The lid on top of our delivery robot holds its touchscreen and must come off with it for service, without visible screws. Plan positions are from the robot's centre, front at −y; heights from the floor.

The screen module is 165 × 100 × 6 mm, centred at y −33. On its back a housing 90 × 37 mm and a cable plug hang down, 14 mm below the module. The lid rests on a flat black cap at 809, which has an opening of 171 × 106 mm around the screen's centre and two 18 mm holes at (±34, 52). Below, a 3 mm frame plate has its top at 794, with M4 threads at those two points and 13 mm grommets at (±67, −69).

An adhesive label of 94 × 44 mm will be stuck on top at y 52. Staff tap the screen all day and wipe it wet. 2,000 are needed yearly.

Tray, screw cups and pegs can all be drawn the same way, so one PC moulding with 2.5 mm walls does the work of a lid and a screen bracket.

The lid is 8 mm high, a disc of 284 mm with a lip 92 mm wide running to the rear. The screen lies flush in a tray with 0.4 mm of play all round at the mouth, which the draft narrows to 0.24 mm at the floor. The tray's floor has an opening of 100 × 84 mm for the housing and plug, and the rim that remains carries the screen. A closed ring of adhesive tape, 0.1 mm thick and 6 mm wide, must run along the outer edge of this rim, outside the mouths of the hollow pegs: it holds the screen when the lid is turned over, and keeps wiping water out of the opening and the pegs. The tray is 0.1 mm deeper than the module to take it.

Two cups go down to the frame plate at 794, so their M4 screws clamp solidly and don't bend the lid. The label covers them. At the front, two hollow pegs of 13 mm reach 5 mm below the plate and plug into the grommets. They hold that end without screws, which would have to lie under the screen. To open: peel the label, undo two screws, lift the lid a little and unplug the screen's cable.

CAD program (CadQuery, mm):

```python
"""Screen lid."""

import math
import cadquery as cq

WALL = 3
THIN_WALL = 2.5
SEAM = 0.4
BOND = 0.1
DRAFT = 1.5
COVER_TOP, LID_TOP, LID_D, LID_Y = 809, 817, 284, -10
LIP_W, LIP_END = 92, 188
BEZEL = (165, 100, 6)
SCREEN_Y = -33
LABEL_Y = 52
PLATE_T = 3
TOP_PLATE_Z = 791
TOP_PLATE_TOP = TOP_PLATE_Z + PLATE_T
PEG_D = 13
PEG_Z = TOP_PLATE_Z - 5
WELL_D = 16
LID_SCREWS, LID_PEGS = [(s * 34, LABEL_Y) for s in (-1, 1)], [(s * 67, SCREEN_Y - 36) for s in (-1, 1)]
CLEAR = {3: 3.4, 4: 4.5, 5: 5.5, 6: 6.6, 8: 9}  # clearance holes; tapped holes are drawn at the thread's diameter
DOWN = (0, 0, -1)
RIGHT = (1, 0, 0)


def lean(height, angle=DRAFT):
    return abs(height) * math.tan(math.radians(angle))


def wells(points, floor, top, inset=0, d=WELL_D):
    """Cups that sink screws to the plate below; with an inset, the room in them."""
    radius, height = d / 2 - inset, top - floor - inset
    return [
        cq.Solid.makeCone(radius, radius + lean(height), height, cq.Vector(x, y, floor + inset), cq.Vector(0, 0, 1))
        for x, y in points
    ]


def lid_rim(z, less):
    """The round lid and its lip, drawn in by `less`, with the necks between them rounded."""
    corner, neck = 20, 24
    radius, side, end = LID_D / 2 - less, LIP_W / 2 - less, LIP_END - less
    corner_x, corner_y = LIP_W / 2 - corner, LIP_END - corner
    reach = LID_D / 2 + neck
    neck_x = LIP_W / 2 + neck
    rise = math.sqrt(reach**2 - neck_x**2)
    neck_y = LID_Y + rise
    x, y = neck_x * radius / reach, LID_Y + rise * radius / reach
    return (
        cq.Workplane("XY", origin=(0, 0, z))
        .moveTo(side, neck_y)
        .lineTo(side, corner_y)
        .tangentArcPoint((corner_x, end), relative=False)
        .lineTo(-corner_x, end)
        .tangentArcPoint((-side, corner_y), relative=False)
        .lineTo(-side, neck_y)
        .tangentArcPoint((-x, y), relative=False)
        .threePointArc((0, LID_Y - radius), (x, y))
        .tangentArcPoint((side, neck_y), relative=False)
        .close()
        .val()
    )


def lid_body(inset, z0, z1):
    wires = [lid_rim(z, inset + (z - COVER_TOP) * 0.14) for z in (z0, z1)]
    return cq.Workplane(obj=cq.Solid.makeLoft(wires, True))


def screen_tray(grow=0):
    mouth = (
        cq.Sketch()
        .rect(BEZEL[0] + 2 * (SEAM + grow), BEZEL[1] + 2 * (SEAM + grow))
        .vertices()
        .fillet(4 + SEAM + grow)
    )
    return (
        cq.Workplane(cq.Plane((0, SCREEN_Y, LID_TOP - grow), RIGHT, DOWN))
        .placeSketch(mouth)
        .extrude(BEZEL[2] + BOND, taper=DRAFT)
    )


TRAY_Z = LID_TOP - BEZEL[2] - BOND


def lid_wells(inset=0):
    """Two screws lie under the label, and two hollow pegs plug into grommets: the lid comes off with its screen"""
    past = 1 if inset else -1
    return cq.Workplane().newObject(
        wells(LID_SCREWS, TOP_PLATE_TOP, LID_TOP + past, inset) + wells(LID_PEGS, PEG_Z, TRAY_Z + past, inset, PEG_D)
    )


screw_holes = (
    cq.Workplane("XY", origin=(0, 0, TOP_PLATE_TOP))
    .pushPoints(LID_SCREWS)
    .circle(CLEAR[4] / 2)
    .extrude(WALL)
)
window = (
    cq.Workplane("XY", origin=(0, SCREEN_Y, TRAY_Z - THIN_WALL))
    .box(100, 84, THIN_WALL, centered=(True, True, False))
    .edges("|Z")
    .fillet(6)
)

lid = (
    lid_body(0, COVER_TOP, LID_TOP)
    .faces(">Z")
    .edges()
    .fillet(THIN_WALL)
    .cut(lid_body(THIN_WALL, COVER_TOP - 1, LID_TOP - THIN_WALL))
    .union(screen_tray(THIN_WALL))
    .union(lid_wells())
    .cut(screen_tray())
    .cut(lid_wells(THIN_WALL))
    .cut(screw_holes)
    .cut(window)
)

result = lid
```
